A steered wheel hangs in a crossed roller bearing under a steel plate. Your part centres the bearing's fixed inner ring on the plate and passes the load between them.

Heights count from the ring's top face:
- Inner ring: bore 80 mm, ten M5 threads on a 97 mm circle, top face out to 123 mm.
- The outer ring turns. It must clear the plate's underside by at least 2 mm.
- Plate: a flat seat of 116 mm, sunk 1 mm into its underside, then an 80 mm bore 11 mm deep. The M5 screws come down through the plate.
- A slip ring of 69.6 mm passes through the middle.

The joint carries 3.6 kN of thrust and 0.3 kN m of tilt. The yearly need is 400.

One ring does three jobs: two spigots centre, a flange spaces, and the bore lets the slip ring through. It is round throughout, so it is turned from thick 6061 tube and drilled in a jig.

The flange is 4 mm thick. With the plate's seat sunk 1 mm, that leaves 3 mm between the turning outer ring and the plate. At 112 mm across, the flange stays on the inner ring and drops into the 116 mm seat.

Both spigots are 79.97 mm, a close sliding fit in the 80 mm bores. One reaches 6 mm into the bearing, the other 11 mm up, flush with the plate's top. The 70 mm bore clears the slip ring by 0.2 mm all round and leaves 5 mm of wall.

Ten 5.5 mm holes let the screws clamp plate, flange and ring together. Thrust and tilt press the flange with about 4 MPa, so aluminium is strong enough.

The model, in FreeCAD:

```python
"""Slewing hub. Here z counts up from the floor: the ring's top face lies at z = 196."""

import math
import FreeCAD as App
import Part
from FreeCAD import Vector

SLEW_D = 80  # bore
SLEW_B = 22  # width
SLEW_N = 10  # holes in each ring
SLEW_PCI = 97  # inner ring's holes' circle
ROCKER_Z = 199
ROCKER_T = 12
ROCKER_TOP = ROCKER_Z + ROCKER_T
HUB_SEAT = (116, 1)  # milled into the plate's underside after welding
RING_FLOOR = 174
SLEW_TOP = RING_FLOOR + SLEW_B
SLEW_HUB = (SLEW_TOP - 6, (SLEW_D - 0.03, SLEW_TOP), (112, ROCKER_Z + HUB_SEAT[1]), (SLEW_D - 0.03, ROCKER_TOP))
SLEW_HUB_BORE = (SLEW_TOP - 6, (70, ROCKER_TOP))
CLEAR = {3: 3.4, 4: 4.5, 5: 5.5, 6: 6.6, 8: 9, 10: 11, 12: 13.5}


def polar(r, angle):
    return r * math.cos(math.radians(angle)), r * math.sin(math.radians(angle))


def ring_of(d, count, start=0):
    return [polar(d / 2, start + 360 * k / count) for k in range(count)]


def corners(steps):
    zs = [steps[0], *(z for _, z in steps[1:])]
    return [Vector(d / 2, 0, z) for k, (d, _) in enumerate(steps[1:]) for z in zs[k:k + 2]]


def half_outline(outside, inside, edge=0.5):
    """Radius and z round the half section of a turned piece, its outer corners chamfered."""
    loop = corners(outside) + corners(inside)[::-1]
    points = []
    for before, here, after in zip(loop[-1:] + loop, loop, loop[1:] + loop[:1]):
        come, go = here - before, after - here
        if come.cross(go).y < 0 and min(come.Length, go.Length) > 2.8 * edge:
            points += [here - come * (edge / come.Length), here + go * (edge / go.Length)]
        else:
            points.append(here)
    return points


def half_section(outside, inside, edge=0.5):
    points = half_outline(outside, inside, edge)
    return Part.Face(Part.makePolygon(points + points[:1]))


SLEW_INNER_HOLES = ring_of(SLEW_PCI, SLEW_N)

hub = half_section(SLEW_HUB, SLEW_HUB_BORE, 1).revolve(Vector(0, 0, 0), Vector(0, 0, 1), 360)
holes = [
    Part.makeCylinder(CLEAR[5] / 2, SLEW_HUB[2][1] - SLEW_TOP, Vector(x, y, SLEW_TOP))
    for x, y in SLEW_INNER_HOLES
]
hub = hub.cut(holes)

result = hub
Part.show(result)
```
